A sensor's lamp barrel contains a pinhole and, on top of it, a ground-glass diffuser 7.4 mm across. Design the piece that clamps both in place and holds the LED behind them. All lengths are from the diffuser's rear face.

- Barrel: smooth bore of 7.5 mm up to 1.4, then an M8x0.5 thread up to 5.4, where the barrel ends.
- LED: 3 mm body with a 3.8 mm flange 1 mm thick, 5.15 long in all. Its dome must come within 1 mm of the glass without touching it.
- Two leads leave at the back and are already soldered or bent when the piece may need tightening.
- Free length: 9 mm.
- Heat is under 0.1 W, and stray light is unwelcome.
- 300 are needed each year.

It is a threaded ring, so it is turned from aluminium bar and anodised black against stray light.

The front 2.2 mm is a plain nose of 7 mm, which passes the smooth bore and presses on the diffuser's rim. Behind it runs the M8x0.5 thread. At 6 mm overall, the piece stands 0.6 mm out of the barrel and has 3.2 mm of thread engaged.

The LED goes in from the rear through a 3.1 mm bore. Its flange stops on a shoulder 4.5 mm from the front, in a 4 mm seat. The dome then ends 4.5 + 1 - 5.15 = 0.35 mm from the glass. The LED is glued there.

A slot 1 mm wide and 1 mm deep crosses the rear face. With the LED in the middle, a forked driver turns the piece from both sides of the leads.

CAD program (FreeCAD, mm):

```python
"""LED holder."""

import FreeCAD as App
import Part
from FreeCAD import Vector

LAMP_THREAD = 8
HOLDER_L = 6
HOLDER_NOSE = 2.2
HOLDER_SLOT = 1
LED_BORE = 3.1
LED_SEAT = 4
LED_SHOULDER = 4.5


def stepped(steps, start=0):
    """A turned body from (diameter, z at which it ends) steps."""
    cylinders, z = [], start
    for diameter, end in steps:
        cylinders.append(Part.makeCylinder(diameter / 2, end - z, Vector(0, 0, z)))
        z = end
    return cylinders[0].multiFuse(cylinders[1:]).removeSplitter()


# screws down on diffuser and pinhole
holder = stepped([(LAMP_THREAD - 1, HOLDER_NOSE), (LAMP_THREAD, HOLDER_L)])
holder = holder.cut(stepped([(LED_BORE, LED_SHOULDER), (LED_SEAT, HOLDER_L)]))

# the slot runs out past the thread on both sides
slot = Part.makeBox(
    HOLDER_SLOT, 2 * LAMP_THREAD, HOLDER_SLOT,
    Vector(-HOLDER_SLOT / 2, -LAMP_THREAD, HOLDER_L - HOLDER_SLOT),
)
holder = holder.cut(slot).removeSplitter()

result = holder
Part.show(result)
```
